This insulating layer lies between 28 battery cells and the busbars bonded on top of it. From its centre, terminals up to 17 mm (x) by 20 mm (y) stand at 31 mm pitch from x = -201.5 to 201.5, on lines y = ±22 and ±127, each up to 1.5 mm out of place; they must touch the bars. Gas vents of 16 x 10 mm lie at the same x on y = ±74.5, and looped circuit arms 17 to 30.5 mm either side of those lines must move freely. Pins for 2.5 mm holes stand at x = -170.5, -19 and 174, 8.5 mm either side of the vent lines, and at x = -195 and 208, y = ±36.5. Module walls are 300 mm apart, the insulation test is 1,500 V DC, and 50,000 are needed a year.

The layer has to insulate and bond, so I take 0.2 mm polyester film with heat-cured adhesive. Every feature is a flat cut, and one matched punch-and-die tool makes them all in a stroke. A steel-rule die would cost less, but its rules are about 0.7 mm thick and can't stand 1 mm apart for the vent slits and still clear the waste.

Each terminal gets a window of 20 x 23 mm, the largest terminal plus 1.5 mm a side. That leaves 11 mm of film between neighbouring windows along a row. Over each vent I cut a cross of 1 mm slits, 16 by 12 mm, so that the film stays in one piece until gas tears it open. The circuit arms get windows that reach 0.5 mm past them, with 1 mm corner radii.

The outline is 437 x 293 mm, which leaves 3.5 mm to each wall. Two shallow notches, 3 mm deep, are cut in one short edge. The sixteen locating holes are 2.5 mm, so the sheet sits directly on the pins.

The model, in FreeCAD:

```python
"""Bottom film."""

import FreeCAD as App
import Part
from FreeCAD import Vector

CELLS, CELL_PITCH, ROW_PITCH, POLE_SPAN = 14, 31, 149, 105
TERMINAL, TERMINAL_PLAY = (17, 20), 1.5  # the largest flat terminal, and how far it may lie aside
FAR, NEAR = 1, -1
ROWS = (FAR, NEAR)
ROW_Y = ROW_PITCH / 2
INNER_Y = ROW_Y - POLE_SPAN / 2
CELL_X = [(i - (CELLS - 1) / 2) * CELL_PITCH for i in range(CELLS)]
JIG_D = 2.5
END_JIG = (6.5, 14.5)  # from the terminal
FLEX_T = 0.2
TRUNK_W = 34
ARM_W = 6
ARM_ROOT_U = 22.5
ARM_HIGH = 30.5
PAD_W = 11
LOCATE_X, LOCATE_PITCH = (-170.5, -19, 174), 17
TAB_OFFSET, BRIDGE_TAB_OFFSET, OUTPUT_TAB_OFFSET = 13, -2, -4.5
SENSOR_TAPS = {FAR: (4, 13), NEAR: (3, 14)}  # counted from 0 at the -x end; their windows are wider
RIGHT_TAPS = {FAR: range(1, 12, 2), NEAR: range(2, 11, 2)}  # taps on the +x side of the middle between two cells
FILM_T = 0.2  # with adhesive
FILM_L, FILM_W, FILM_R = 437, 293, 2.5
NOTCH_DEPTH, NOTCH_FROM, NOTCH_TO = 3, 56.5, 116
ARM_PLAY, WINDOW_R = 0.5, 1
SLIT_L, SLIT_W = 16, 1
BOTTOM_SLIT_ACROSS = 12


def row_taps(row):
    """The row's taps, one to each circuit arm, as (x, side, hand, sensor)."""
    taps = []
    for n in range(CELLS + 1):
        if n == 0:
            bar_x, offset, hand = CELL_X[0], BRIDGE_TAB_OFFSET, 1
        elif n == CELLS:
            bar_x, offset, hand = CELL_X[-1], OUTPUT_TAB_OFFSET, -1
        else:
            offset = TAB_OFFSET if n in RIGHT_TAPS[row] else -TAB_OFFSET
            bar_x, hand = CELL_X[n] - CELL_PITCH / 2, 1
        taps.append((bar_x + offset, row if n % 2 else -row, hand, n in SENSOR_TAPS[row]))
    return taps


def plate(curves):
    """A plate as thick as the film, inside a closed run of curves."""
    wire = Part.Wire([curve.toShape() for curve in curves])
    return Part.Face(wire).extrude(Vector(0, 0, FILM_T))


def rounded(length, width, r):
    """A rectangular plate with rounded corners, centred on the origin."""
    x, y = length / 2, width / 2
    d = r * (1 - 0.5 ** 0.5)
    return plate([
        Part.LineSegment(Vector(-x + r, -y, 0), Vector(x - r, -y, 0)),
        Part.Arc(Vector(x - r, -y, 0), Vector(x - d, -y + d, 0), Vector(x, -y + r, 0)),
        Part.LineSegment(Vector(x, -y + r, 0), Vector(x, y - r, 0)),
        Part.Arc(Vector(x, y - r, 0), Vector(x - d, y - d, 0), Vector(x - r, y, 0)),
        Part.LineSegment(Vector(x - r, y, 0), Vector(-x + r, y, 0)),
        Part.Arc(Vector(-x + r, y, 0), Vector(-x + d, y - d, 0), Vector(-x, y - r, 0)),
        Part.LineSegment(Vector(-x, y - r, 0), Vector(-x, -y + r, 0)),
        Part.Arc(Vector(-x, -y + r, 0), Vector(-x + d, -y + d, 0), Vector(-x + r, -y, 0)),
    ])


def slot(length, width):
    """A plate with round ends, along x and centred on the origin."""
    x, r = length / 2, width / 2
    return plate([
        Part.LineSegment(Vector(-x + r, -r, 0), Vector(x - r, -r, 0)),
        Part.Arc(Vector(x - r, -r, 0), Vector(x, 0, 0), Vector(x - r, r, 0)),
        Part.LineSegment(Vector(x - r, r, 0), Vector(-x + r, r, 0)),
        Part.Arc(Vector(-x + r, r, 0), Vector(-x, 0, 0), Vector(-x + r, -r, 0)),
    ])


blank = rounded(FILM_L, FILM_W, FILM_R)
windows = []

notch = rounded(2 * NOTCH_DEPTH, NOTCH_TO - NOTCH_FROM, WINDOW_R)
for side in (1, -1):
    windows.append(notch.translated(Vector(-FILM_L / 2, side * (NOTCH_FROM + NOTCH_TO) / 2, 0)))

for x in (CELL_X[0], CELL_X[-1]):
    for row in ROWS:
        place = Vector(x + END_JIG[0], row * (INNER_Y + END_JIG[1]), 0)
        windows.append(Part.makeCylinder(JIG_D / 2, FILM_T, place))

slit = slot(SLIT_L, SLIT_W)
slit_across = slot(BOTTOM_SLIT_ACROSS, SLIT_W).rotated(Vector(0, 0, 0), Vector(0, 0, 1), 90)
for x in CELL_X:
    for row in ROWS:
        place = Vector(x, row * ROW_Y, 0)
        windows += [slit.translated(place), slit_across.translated(place)]

for x in LOCATE_X:
    for row in ROWS:
        for side in (1, -1):
            place = Vector(x, row * ROW_Y + side * LOCATE_PITCH / 2, 0)
            windows.append(Part.makeCylinder(JIG_D / 2, FILM_T, place))

end = ARM_ROOT_U + ARM_W / 2 + ARM_PLAY
low, high = TRUNK_W / 2 - FLEX_T, ARM_HIGH + ARM_PLAY
for row in ROWS:
    for x, side, hand, sensor in row_taps(row):
        start = -PAD_W / 2 - ARM_PLAY if sensor else PAD_W / 2
        place = Vector(x + hand * (start + end) / 2, row * ROW_Y + side * (low + high) / 2, 0)
        windows.append(rounded(end - start, high - low, WINDOW_R).translated(place))

terminal = rounded(*[size + 2 * TERMINAL_PLAY for size in TERMINAL], WINDOW_R)
for x in CELL_X:
    for row in ROWS:
        for side in (1, -1):
            windows.append(terminal.translated(Vector(x, row * ROW_Y + side * POLE_SPAN / 2, 0)))

result = blank.cut(windows)
Part.show(result)
```
